Behind and below each goal of a foosball table, two upright boards guide the ball and support the field. This is the left one.

Datum: table centre at playing-surface height; x toward the goal, z up.
- Bulkhead face x = 126 and end panel face x = 689, each with a housing for an 18 mm board, entered by 6 mm.
- It bears the field (underside z = −19, end x = 622.5) and a deck (underside z = 85), where a player leans with 800 N. The goal wall's back is at x = 623.
- A removable 9 mm ramp lies against its lower edge: upper face from (108, −95), rising 3.5°, 410 mm long. Its 4 x 35 mm screws are 80 and 360 mm along.
- Entering the goal-side face by 6 mm: a 9 mm floor, upper face from (520, −69), rising 3.5° to the end panel; a 9 mm strike board, upper face from (631, 76), falling at 45° for 80 mm.
- Lowest point: z = −100, where the end panel's housing begins to round off.
- 600 a year.

Screws go into this board's edge and come out again whenever the ramp is cleaned, so it is 18 mm plywood, which holds them better than MDF.

The outline follows the neighbours. The top edge carries the field, then steps up behind the goal wall to the deck. The lower edge rises at 3.5° so that the ramp lies flat against it. Past x = 520 it drops to z = −100, which leaves wood under the floor's groove.

A cutter cannot leave a sharp inside corner. At the two steps, 10 mm relief holes clear the square corners of the field and the ramp.

The floor and strike board sit in grooves on the goal side, 7 mm deep and 9.3 mm wide. The strike board's groove runs out at the upper corner.

The screws pass 26 mm into the edge, so the 2.8 mm pilots are 27 mm deep, square to the slope.

The model, in FreeCAD:

```python
"""Left cheek. One side of the goal box and the ramp. The two hands are housed on opposite faces.

Drawn lying flat: x is the brief's x, y is the brief's z, and z runs through the thickness from its middle, with the goal side at +z.
"""

from math import cos, radians, sin, tan
import FreeCAD as App
import Part
from FreeCAD import Vector

LENGTH = 1416
TOP = 110
FACING = 1
CORE_L = LENGTH - 2 * FACING
THIN, BOARD, THICK = 9, 18, 25  # sheet thicknesses
HOUSING, GLUE_GAP, END_PLAY = 6, 0.3, 1  # how far a board enters its housing, and its play across and at each end
HOUSING_DEPTH = HOUSING + END_PLAY
FACED = BOARD + FACING  # the field and the walls round it are MDF under a hard laminate
INSIDE_X = CORE_L / 2 - BOARD
FIELD_X = 604
GOAL_BACK = FIELD_X + FACED
DECK_Z = TOP - THICK
LANE_W = 216
BULKHEAD_X = LANE_W / 2 + BOARD
CHEEK_Z = -100
RELIEF_D = 10
RAMP_SLOPE = 3.5
RAMP_Z = -95
RAMP_SCREWS_X = (80, 360)
CHEEK_PILOT_DEPTH = 27
GOAL_FLOOR_X = 520
GOAL_FLOOR_STEP = 1
GOAL_FLOOR_L = INSIDE_X - GOAL_FLOOR_X - END_PLAY
STRIKE_L, STRIKE_SLOPE, STRIKE_X, STRIKE_Z = 80, 45, GOAL_BACK + 8, 76
SCREW_PILOT = 2.8


def way(angle):
    return Vector(cos(radians(angle)), sin(radians(angle)), 0)


def slanted(start, angle, length, run_out=0):
    """The housing for a thin board whose upper face runs from start at that angle."""
    middle = Vector(*start, 0) + way(angle - 90) * (THIN / 2)
    centre = middle + way(angle) * ((length - run_out) / 2)
    return centre, length + run_out, angle, THIN


def ramp_line(x, above=0):
    return x, RAMP_Z + above + (x - LANE_W / 2) * tan(radians(RAMP_SLOPE))


def slot(centre, length, width, angle):
    """A round-ended face, with length between the centres of its ends."""
    along = way(angle)
    side = way(angle + 90) * (width / 2)
    tip = along * (width / 2)
    a = centre - along * (length / 2)
    b = centre + along * (length / 2)
    edges = [
        Part.LineSegment(a - side, b - side).toShape(),
        Part.Arc(b - side, b + tip, b + side).toShape(),
        Part.LineSegment(b + side, a + side).toShape(),
        Part.Arc(a + side, a - tip, a - side).toShape(),
    ]
    return Part.Face(Part.Wire(edges))


GOAL_FLOOR_AT = ramp_line(GOAL_FLOOR_X, GOAL_FLOOR_STEP)
CHEEK_HOUSINGS = [slanted(GOAL_FLOOR_AT, RAMP_SLOPE, GOAL_FLOOR_L + THIN), slanted((STRIKE_X, STRIKE_Z), -STRIKE_SLOPE, STRIKE_L, BOARD)]
CHEEK_RELIEFS = [ramp_line(GOAL_FLOOR_X), (GOAL_BACK, -FACED)]
CHEEK_OUTLINE = [ramp_line(BULKHEAD_X - HOUSING), CHEEK_RELIEFS[0], (GOAL_FLOOR_X, CHEEK_Z), (INSIDE_X + HOUSING, CHEEK_Z),
                 (INSIDE_X + HOUSING, DECK_Z), (GOAL_BACK, DECK_Z), CHEEK_RELIEFS[1], (BULKHEAD_X - HOUSING, -FACED)]
CHEEK_PILOTS = [Vector(LANE_W / 2, RAMP_Z, 0) + way(RAMP_SLOPE) * x for x in RAMP_SCREWS_X]

hand = 1

outline = [Vector(x, y, -BOARD / 2) for x, y in CHEEK_OUTLINE]
cheek = Part.Face(Part.makePolygon(outline + outline[:1])).extrude(Vector(0, 0, BOARD))

for x, y in CHEEK_RELIEFS:
    cheek = cheek.cut(Part.makeCylinder(RELIEF_D / 2, BOARD, Vector(x, y, -BOARD / 2)))

for centre, length, angle, thickness in CHEEK_HOUSINGS:
    width = thickness + GLUE_GAP
    face = slot(centre + Vector(0, 0, hand * BOARD / 2), length, width, angle)
    cheek = cheek.cut(face.extrude(Vector(0, 0, -hand * HOUSING_DEPTH)))

for point in CHEEK_PILOTS:
    cheek = cheek.cut(Part.makeCylinder(SCREW_PILOT / 2, CHEEK_PILOT_DEPTH, point, way(RAMP_SLOPE + 90)))

result = cheek.removeSplitter()
Part.show(result)
```
